Two cameras hang side-mounted under a small pan motor in the nose of a drone, and this part joins them to it. The datum is where the tilt and pan axes cross. The motor's lower face is 32 mm above, with four M2.5 threads on a 24 mm circle. Both cameras have their mounting face 20 mm to the left: a day camera of 170 g centred 35 mm below the datum, and a thermal camera of 70 g centred 8 mm below, each with two M2.5 threads 20 mm apart, fore and aft. The motor turns them 8 degrees each way inside a cradle whose left arm is 34 mm from the datum. A landing can shake them at 12 g in any direction, and the pictures must stay aligned. 200 a year.

One face above and one at the side make an L, which is cut by laser from 2 mm sheet and folded once. Aluminium 5052 takes that fold without cracking, at an inside radius of 2 mm.

A sideways shock is the worst case, because both cameras then bend the fold. At 12 g the day camera pulls 20 N at 65 mm and the thermal one 8 N at 38 mm, 1.6 N m together. The weakest place is the row of two motor screws next to the fold, where the holes leave 24 mm of the 30 mm width. At 2 mm thick that is 100 MPa, about half the yield.

The upright's inner face is at 20 mm, where both cameras bolt flat against it and so stay in line with each other. It ends 6 mm below the day camera's screws. All eight holes are 2.9 mm, for M2.5 screws. The outer face at 22 mm leaves room for screw heads and for the swing inside the cradle.

The model, in CadQuery:

```python
"""Camera bracket."""

import cadquery as cq

CRADLE_TOP = 46
CRADLE_T = 2
DISC_MOTOR_L = 14
DISC_MOTOR_CIRCLE = 24
DAY_Z = -35
THERMAL_Z = -8
BRACKET_X = 20
CAMERA_SCREWS = [(y, z) for z in (DAY_Z, THERMAL_Z) for y in (-10, 10)]

PAN_Z = CRADLE_TOP - DISC_MOTOR_L

BRACKET_ENDS, BRACKET_HALF = (-15, DAY_Z - 6), 15

top = PAN_Z - CRADLE_T
bracket = (
    cq.Workplane("XZ")
    .moveTo(BRACKET_X, BRACKET_ENDS[1])
    .lineTo(BRACKET_X, top - CRADLE_T)
    .tangentArcPoint((-CRADLE_T, CRADLE_T))
    .lineTo(BRACKET_ENDS[0], top)
    .lineTo(BRACKET_ENDS[0], PAN_Z)
    .lineTo(BRACKET_X - CRADLE_T, PAN_Z)
    .tangentArcPoint((2 * CRADLE_T, -2 * CRADLE_T))
    .lineTo(BRACKET_X + CRADLE_T, BRACKET_ENDS[1])
    .close()
    .extrude(BRACKET_HALF, both=True)
)
bracket = (
    bracket.faces(">X")
    .workplane(origin=(0, 0, 0))
    .pushPoints(CAMERA_SCREWS)
    .hole(2.9, CRADLE_T + 0.5)
)
bracket = (
    bracket.faces(">Z")
    .workplane(origin=(0, 0, 0))
    .polarArray(DISC_MOTOR_CIRCLE / 2, 45, 360, 4)
    .hole(2.9, CRADLE_T + 0.5)
)

result = bracket
```
